Design the tapering rear wall of a concrete mixer's drum. It joins the small base to the widest part of the drum and carries the mix.

From the base's rear face as zero: the base is a steel disc, 265.8 mm in diameter and 6 mm thick, lying at 0 to 6 mm. The drum's cylindrical middle begins at 227 mm; it is 676 mm inside and of 2 mm steel. The inside must run smoothly from one to the other, as ledges collect concrete. Three steel mixing blades will be fixed to the inner face.

The drum hangs from its base alone. A 125 kg batch acting 300 mm ahead bends the wall with 370 N m where it meets the base, reversing with every turn at 24 rpm. Expect abrasion, shovel knocks and hammering to loosen set concrete. The run is 1,500 drums a year.

A straight-sided cone is the simplest smooth wall between two circles, and it unrolls flat. That means laser cutting and rolling, with no deep-drawing tool to pay off over 1,500 drums.

The sheet is 2 mm S235. At the small end the batch's bending gives only 370,000 / (π × 134² × 2) = 3.3 MPa, or under 5 MPa along the slope. Thickness is thus set by wear, knocks and the blade welds, and matches the drum's middle for an even butt weld.

Inside, the cone runs from 266 mm at the base to 676 mm, at 42° to the axis. The small end slips over the base disc with 0.1 mm all round at the disc's rear face. From there the cone opens away from the disc's straight rim, which leaves a groove inside, 6 mm deep and 5.5 mm wide at the disc's front face. Left open, it would collect concrete, so the weld to the base is laid from inside and fills the groove flush with that face. This takes a weld of about 17 mm² in section, laid in two passes to spare the 2 mm sheet. The large end stops at 226.9 mm, 0.1 mm short of the middle section, for fit-up.

The blank is a sector of about 241°. Its two straight edges meet in a single lengthwise seam, with a gap for the weld that widens from 0.5 mm at the small end to 1.3 mm at the large.

CAD program (CadQuery, mm):

```python
"""Rear cone."""

import math
import cadquery as cq

SHELL_T = 2
SEAM_GAP = 0.5
FIT_UP = 0.1
BASE_R = 133
BAND_R = 338
BAND_FROM = 227
REAR_CONE = ((BASE_R, 0), (BAND_R, BAND_FROM - FIT_UP))  # the weld to the base fills the groove inside the small end


def shell(small, large, t=SHELL_T):
    """Rolled sheet between two inside circles, with its butt seam toward +x."""
    inside = [cq.Vector(*small), cq.Vector(*large)]
    run = (inside[1] - inside[0]).normalized()
    out = cq.Vector(run.y, -run.x) * math.copysign(t, run.y)
    gap = math.degrees(SEAM_GAP / small[0])
    return (
        cq.Workplane("XZ")
        .polyline([*inside, inside[1] + out, inside[0] + out])
        .close()
        .revolve(360 - gap, (0, 0), (0, 1))
        .rotate((0, 0, 0), (0, 0, 1), gap / 2)
    )


result = shell(*REAR_CONE)
```
